- Four lamps under a drone light the floor for a camera; this part holds and shields them.
- Datum: centre of the lamp group, on the underside of the 1.6 mm roof plate from which it hangs. z is up, in mm.
- Plate: two 3.4 holes at (0, ±21), for 2.9 tapping screws from above.
- Lamp board: 34 square with corners of radius 6, and 1 thick, upper face at z -6.5, with 2.5 holes at (0, ±13.5) for 2.2 tapping screws from above.
- Lamps: 10 in diameter at (±8.5, ±7.5), shining down; their tips are at z -21.
- The lead arrives from +x at z -4.
- Landings jolt it at 35 m/s².
- Damp, dusty air. Ten a year.

The load is only the lamps' own weight, so the shape is a thin cup. I print it in PA12 powder, open side up, and leave it undyed: white nylon throws stray light back.

The cup is 50 mm across, which brings the two plate screws just inside its wall. It is 18 mm deep, so the lamp tips stand 3 mm out of the floor and nothing shades them. Walls and floor are 1.2 mm.

Two bosses 6.6 mm across merge with the wall and run to the rim, where they meet the plate. Two shorter pillars end at z -7.5 and carry the board. Both pairs have plain pilot holes, 2.4 and 1.8 mm, because tapping screws cut their own thread in nylon and these are seldom undone.

The lamp holes are 10.8 mm, which leaves 0.4 mm all round for soldering errors. A notch 8 mm wide in the +x side of the rim lets in the lead.

The part in build123d (millimetres):

```python
"""Floor light holder. A cup that hangs under the roof plate; origin in its rim."""

from build123d import *

OWN_BOARD_T = 1
SMALL_PILOT = 1.8
LARGE_PILOT = 2.4
HOLDER_D = 50
HOLDER_H = 18
HOLDER_WALL = 1.2
HOLDER_SCREWS = [(0, 21), (0, -21)]
LAMP_BOARD_DROP = 6.5
LAMP_SCREWS = [(0, 13.5), (0, -13.5)]
LED_D = 10
LEDS = [(x, y) for x in (8.5, -8.5) for y in (7.5, -7.5)]
DOWN = (Align.CENTER, Align.CENTER, Align.MAX)

floor = HOLDER_WALL - HOLDER_H
with BuildPart() as holder:
    Cylinder(HOLDER_D / 2, HOLDER_H, align=DOWN)
    fillet(holder.faces().sort_by(Axis.Z)[0].edges(), 3)
    offset(amount=-HOLDER_WALL, openings=holder.faces().sort_by(Axis.Z)[-1])
    with Locations(HOLDER_SCREWS):
        Cylinder(3.3, -floor, align=DOWN)
        Hole(LARGE_PILOT / 2, 9.5)
    with Locations([(x, y, -LAMP_BOARD_DROP - OWN_BOARD_T) for x, y in LAMP_SCREWS]):
        Cylinder(2.8, -floor - LAMP_BOARD_DROP - OWN_BOARD_T, align=DOWN)
        Cylinder(SMALL_PILOT / 2, 6.5, align=DOWN, mode=Mode.SUBTRACT)
    with Locations([(x, y, floor) for x, y in LEDS]):
        Hole(LED_D / 2 + 0.4, HOLDER_WALL)
    with Locations((HOLDER_D / 2, 0, 0)):  # the lead's way in
        Box(10, 8, LAMP_BOARD_DROP + 1, align=DOWN, mode=Mode.SUBTRACT)

result = holder.part
```
